- Wheel centre of a toy that children push by hand although its gears lock. It must turn with the axle up to 4 mN m and slip near 7 mN m.
- Datum: axle line at the tyre's middle; z outward; mm.
- Axle: 2 mm steel, with a head 3.8 × 0.7 whose outer face is at z 2.5.
- Spring under the head: 3.6 outside, 3.1 mean, 3.3 long as fitted, pushing inward with 10 N.
- Gear sleeve, acetal: 3.8 outside, 2.4 inside at its end, which stops the hub at z −3.4.
- Chassis wall: z −3.55.
- Tyre: soft, 6 wide, bore 8.76, with an inner groove 9.8 across and about 1.6 wide.
- Wheel load: 50 N, briefly.
- 400,000 a year, in the toy's blue.

The hub is itself the middle of a slip clutch. The spring clamps it against the gear sleeve, and it rubs on both faces at a mean radius of about 1.55 mm. With a friction of about 0.22, 10 N × 1.55 mm × 2 × 0.22 gives 7 mN m. The friction is still to be tested.

The bore is 2.15 mm, so the hub turns freely on the axle. A well 3.95 mm wide and 4 mm deep takes spring and axle head. It leaves 1.9 mm of solid ABS between the two rubbing faces.

A nose, 5.6 mm across, stands 0.4 mm out on the inner side and keeps the tyre off the chassis wall. Outside, a 9 mm barrel stretches the tyre by 0.24 mm, and a rib of 9.8 × 1.6 mm keeps it from walking off. A shallow dish surrounds the axle head. The round shape is injection-moulded and parts at the rib, which the tyre hides.

CAD program (CadQuery, mm):

```python
"""Hub. Drawn on z with its outer face at +z. Its nose is the clutch's face, and its well holds the spring and the axle's head."""

import cadquery as cq

LEAD_IN = 0.3
TYRE_W = 6
HUB_D = 9
TRACK = 37.6
HUB_DISH = (7, 0.5)
HUB_RIB, HUB_NOSE = (9.8, 1.6), (5.6, 0.4)  # the nose keeps the tyre off the chassis
HUB_FOOT = (TRACK - TYRE_W) / 2 - HUB_NOSE[1]
AXLE_D = 2
AXLE_X = 4.4
AXLE_HEAD = (3.8, 0.7)
AXLE_L = (TRACK + TYRE_W) / 2 - HUB_DISH[1] - AXLE_X  # it is pressed in until its head lies flush in the hub's dish
CLUTCH_SPRING = {"wire": 0.5, "outer": 3.6, "active_coils": 2.5, "free_length": 4.5, "fitted_length": 3.3}
CLUTCH_X = AXLE_X + AXLE_L - AXLE_HEAD[1] - CLUTCH_SPRING["fitted_length"]
PLAY = 0.15

r, w, rib, half = HUB_D / 2, TYRE_W / 2, HUB_RIB[0] / 2, HUB_RIB[1] / 2
bore, well, nose, dish = (AXLE_D + PLAY) / 2, (AXLE_HEAD[0] + PLAY) / 2, HUB_NOSE[0] / 2, HUB_DISH[0] / 2
foot, seat, face = HUB_FOOT - TRACK / 2, CLUTCH_X - TRACK / 2, w - HUB_DISH[1]

hub = (
    cq.Workplane("XZ")
    .polyline([
        (bore, seat - 0.15), (bore, foot), (nose, foot), (nose + 0.2, -w), (r - 0.3, -w), (r, 0.3 - w), (r, -half - 0.3),
        (rib, -half + 0.2), (rib, half - 0.2), (r, half + 0.3), (r, w - 0.3), (r - 0.3, w), (dish, w), (dish - 0.4, face),
        (well + LEAD_IN, face), (well + 0.02, face - LEAD_IN), (well - 0.02, seat), (bore + 0.15, seat),
    ])
    .close()
    .revolve(360, (0, 0, 0), (0, 1, 0))
)

result = hub
```
